- Keeps a long push rod from bowing inside a robot's hollow arm.
- Rod: aluminium tube, 20 mm outside, 14 mm inside, 1,708 mm long, pushed with up to 1.87 kN.
- Passage: four flat aluminium faces, 23.6 mm apart across the rod's axis both ways, along the whole arm. M4 screw holes for the arm's rail, 60 mm apart, open through the middle of one face, as do three M6 holes near each of its ends. Six more M4 holes open through two of the other faces.
- A 6 mm air tube runs beside the rod, its centre 12.5 mm off the axis in both directions.
- Motion: 47 mm strokes, unlubricated; the part travels with the rod.
- Two per robot, at the rod's third points: 80 a year.

Unguided and with hinged ends, the rod would buckle: π² × 69,000 × 5,970 / 1,708² gives 1.4 kN, less than the 1.87 kN push. Its ends are screwed to the piston rod above and the wrist's rack below, which both run in bearings. Ends held quite stiff would carry four times as much, 5.6 kN; play in the bearings and give in the joints put the true limit somewhere between. Held at its third points, each free length is 569 mm and the limit, even with hinged ends, rises ninefold, to about 12.5 kN.

Acetal slides dry on aluminium without scoring it. The mouths of the screw holes must be freed of burrs before the rod goes in, or they would scrape the sleeves. The sleeve is bored to 19.9 mm and pressed on the 20 mm rod, so it needs no fastener or groove that would weaken the tube.

Outside it measures 23 mm, and about 23.1 mm once the rod has stretched it. That leaves 0.25 mm to each face of the passage, enough to slide freely and little enough to stop a bow early. The air tube's place is about 3 mm away, but nothing in the passage holds it there. It can rub on the sleeves, so look it over for wear whenever the rod is drawn.

It is 20 mm long, turned from rod, with 0.5 mm chamfers at both ends to start it on the tube and past the arm's end.

CAD program (CadQuery, mm):

```python
"""Guide sleeve. Pressed on the push rod, it keeps that from bowing in the arm."""

import cadquery as cq

LEAD_IN = 0.5
GUIDE_SLEEVE = (19.9, 23, 20)


def make_plain_bush(bore, outside, length):
    return (
        cq.Workplane("XY")
        .circle(outside / 2)
        .circle(bore / 2)
        .extrude(length)
        .faces("<Z or >Z")
        .edges()
        .chamfer(LEAD_IN)
    )


result = make_plain_bush(*GUIDE_SLEEVE)
```
